The hub is the fixed bearing for the outside knob's spindle in a door lock, and the anchor that a locked knob pulls against; 100,000 are needed a year, for sheltered entrances. Measured from the door's middle along the knob axis, it closes a chassis whose works end at 9 mm and whose cover has a 51 mm bore; it takes four 5 x 1.5 mm frame feet at x = ±7, y = ±19.05 mm and a like tongue at x = -20.25 mm, a 19.7 mm spindle, a rose collar threaded M24 x 1 anywhere from 17.5 to 31.5 mm, and a knob sleeve of 23.3 mm bore that starts at 35.2 mm, with the knob's shank at 39.5 mm. On the -x side a locking arm 5.9 mm wide and 3 mm thick, reaching 11.9 mm from the axis, slides from below 9 mm to 11.7–14.7 mm, may arrive a few degrees off, and then pushes sideways with 3.2 kN.

One piece has to be flange, bearing and thread, so I draw it from 2 mm 16MnCr5 sheet and then turn and thread the tube. The tube is 24 mm outside and 20 mm inside, which gives the spindle 0.3 mm of play and leaves 1.4 mm of wall under the thread. The thread runs from 16 to 34.7 mm and so covers every rose position. Beyond it the nose is turned to 22.7 mm to run inside the knob's sleeve, and it ends at 39 mm, short of the shank.

The arm bears on about 2 x 3 mm of the notch's flank, some 540 MPa, so the steel is case-hardened there. The notch is 6.6 mm wide where the arm locks and opens to 9.8 mm at its mouth, which centres a knob that rests askew. It ends at 15.3 mm, before the thread. Apart from the notch's mouth, the 50.2 mm flange is pierced only for the feet and the tongue. The whole piece is zinc plated.

CAD program (FreeCAD, mm):

```python
"""Hub."""

from math import sqrt

import FreeCAD as App
import Part
from FreeCAD import Vector

PLAY = 0.3  # on the diameter before plating, between pressed pieces that run in each other
COVER_D = 52.6
COVER_T = 0.8
HUB_AT, HUB_END, HUB_T, HUB_NOSE = 9, 39, 2, 22.7
HUB_D = 24
THREAD_TO = 34.7
FRAME_T = 1.5
FRAME_BACK = -19.5
FRAME_HALF = 18.3
FOOT_X = (-7, 7)
FOOT_W = 5
SPINDLE_T = 1.5
KEY_CAM_AT = 5.7
PUSH = 6
NOTCH_FLARE = (1.6, 2.6)
DOG_W = 5
DOG_ARM_T = 3
HUB_BORE, HUB_FACE = HUB_D - 2 * HUB_T, HUB_AT + HUB_T
SPINDLE_D = HUB_BORE - PLAY
SPINDLE_BORE = SPINDLE_D - 2 * SPINDLE_T
COVER_BORE = COVER_D - 2 * COVER_T
HUB_NOTCH_END = KEY_CAM_AT + DOG_ARM_T + PUSH + 0.6
DOG_HALF = DOG_W / 2 * SPINDLE_D / SPINDLE_BORE  # outside the spindle

RAIL = FRAME_HALF + FRAME_T / 2
HUB_EDGE = (HUB_D - HUB_NOSE) / 2
HUB_RIM = COVER_BORE / 2 - 0.4
BEND = 1  # inside radius of the sheet's bend between the tube and the flange
BEND_R, BEND_Z = HUB_D / 2 + BEND, HUB_FACE + BEND  # centre of the bend


def bend_arc(radius):
    """Quarter circle about the centre of the bend, from the tube to the flange."""
    return Part.Arc(
        Vector(BEND_R - radius, 0, BEND_Z),
        Vector(BEND_R - radius / sqrt(2), 0, BEND_Z - radius / sqrt(2)),
        Vector(BEND_R, 0, BEND_Z - radius),
    ).toShape()


# Tube and flange of drawn sheet; the nose runs in the knob's sleeve
tube = Part.makePolygon([
    Vector(HUB_BORE / 2, 0, BEND_Z),
    Vector(HUB_BORE / 2, 0, HUB_END),
    Vector(HUB_NOSE / 2, 0, HUB_END),
    Vector(HUB_NOSE / 2, 0, THREAD_TO),
    Vector(HUB_D / 2, 0, THREAD_TO - HUB_EDGE),
    Vector(HUB_D / 2, 0, BEND_Z),
])
flange = Part.makePolygon([
    Vector(BEND_R, 0, HUB_FACE),
    Vector(HUB_RIM, 0, HUB_FACE),
    Vector(HUB_RIM, 0, HUB_AT),
    Vector(BEND_R, 0, HUB_AT),
])
profile = Part.Wire(tube.Edges + [bend_arc(BEND)] + flange.Edges + [bend_arc(BEND + HUB_T)])
hub = Part.Face(profile).revolve(Vector(0, 0, 0), Vector(0, 0, 1), 360)

# Slots that bear on the outer faces of the frame's feet and tongue
OUTER = FRAME_T / 2 + 0.05
SLOT_Y = RAIL + OUTER - HUB_T / 2
TONGUE_X = FRAME_BACK - FRAME_T / 2 - OUTER + HUB_T / 2


def slot(x, y, length, width):
    """Cutter centred on x, y, with its upright edges rounded."""
    box = Part.makeBox(length, width, HUB_FACE + 1, Vector(x - length / 2, y - width / 2, 0))
    upright = [e for e in box.Edges if e.BoundBox.ZLength > 1]
    return box.makeFillet(0.1, upright)


foot_slots = [slot(x, side * SLOT_Y, FOOT_W + 0.1, HUB_T) for x in FOOT_X for side in (1, -1)]
tongue_slot = slot(TONGUE_X, 0, HUB_T, FOOT_W + 0.1)

NOTCH_HALF = DOG_HALF + 0.35
NOTCH_FLANK = [
    (NOTCH_HALF + NOTCH_FLARE[0], 0),
    (NOTCH_HALF + NOTCH_FLARE[0], HUB_AT),
    (NOTCH_HALF, HUB_AT + NOTCH_FLARE[1]),
    (NOTCH_HALF, HUB_NOTCH_END),
]
# its flared mouth centres the knob as the locking arm enters
outline = NOTCH_FLANK + [(-y, z) for y, z in reversed(NOTCH_FLANK)]
points = [Vector(-HUB_D / 2 - 1, y, z) for y, z in outline]
dog_notch = Part.Face(Part.makePolygon(points + points[:1])).extrude(Vector(HUB_D / 2 + 1, 0, 0))
corners = [
    e for e in dog_notch.Edges
    if e.BoundBox.XLength > 1 and e.BoundBox.ZMin > HUB_NOTCH_END - 0.01
]
dog_notch = dog_notch.makeFillet(0.5, corners)

result = hub
for cutter in foot_slots + [tongue_slot, dog_notch]:
    result = result.cut(cutter)
Part.show(result)
```
